Needed: the seat of a petrol engine in the tail of a tracked carrier's welded hull, 60 a year.

Datum: the engine's drive face, the crank's middle plane and the underside of the engine's foot.

- The foot is flat, from 10 to 150 behind the face and 115 to each side.
- It has four M10 threads, 45 deep, at 30 and 130 behind the face and 98 to each side. Screws come from below.
- Two upright 6 mm steel hull plates stand with their inner faces 292 apart. They run from 90 ahead of the face to 200 behind it, and rise at least 9 above the foot's underside.
- Load: 60 kg at a 2 g bump, 1.2 kN, with 48 N m of engine torque about the crank.
- Oil, mud and constant vibration.

The seat has to bridge 292 mm between two plates and offer a flat face with four holes. A flat plate does this with no bend. It is laser-cut from 8 mm S235 and welded to the hull at both ends, so it also ties the sides together.

- It is 170 long, from 15 ahead of the engine's face to 155 behind it, which covers the whole foot.
- The holes are 11 for M10, so that the engine can be lined up before it is tightened.
- A 130 x 70 slot between the bolts takes out 0.5 kg. It leaves 100 mm of plate at the middle.
- There the bump and the torque bend the plate to about 30 MPa. A 5 mm plate would see about 75, under an engine that never stops shaking it.

CAD program (CadQuery, mm):

```python
"""Engine cradle."""

import cadquery as cq

CLEAR = {6: 6.6, 8: 9, 10: 11, 12: 13, 16: 17}
HULL_Y = 152
HULL_T = 6
HULL_IN = HULL_Y - HULL_T
CRADLE_X, CRADLE_T = (135, 305), 8
ENGINE_X = 150
ENGINE_BOLTS = [(x, y) for x in (30, 130) for y in (-98, 98)]

plate = (
    cq.Workplane("XY")
    .moveTo(sum(CRADLE_X) / 2 - ENGINE_X, 0)
    .rect(CRADLE_X[1] - CRADLE_X[0], 2 * HULL_IN)
    .pushPoints(ENGINE_BOLTS)
    .circle(CLEAR[10] / 2)
    .pushPoints([((ENGINE_BOLTS[0][0] + ENGINE_BOLTS[-1][0]) / 2, 0)])
    .slot2D(130, 70, 90)
    .extrude(-CRADLE_T)
)

result = plate
```
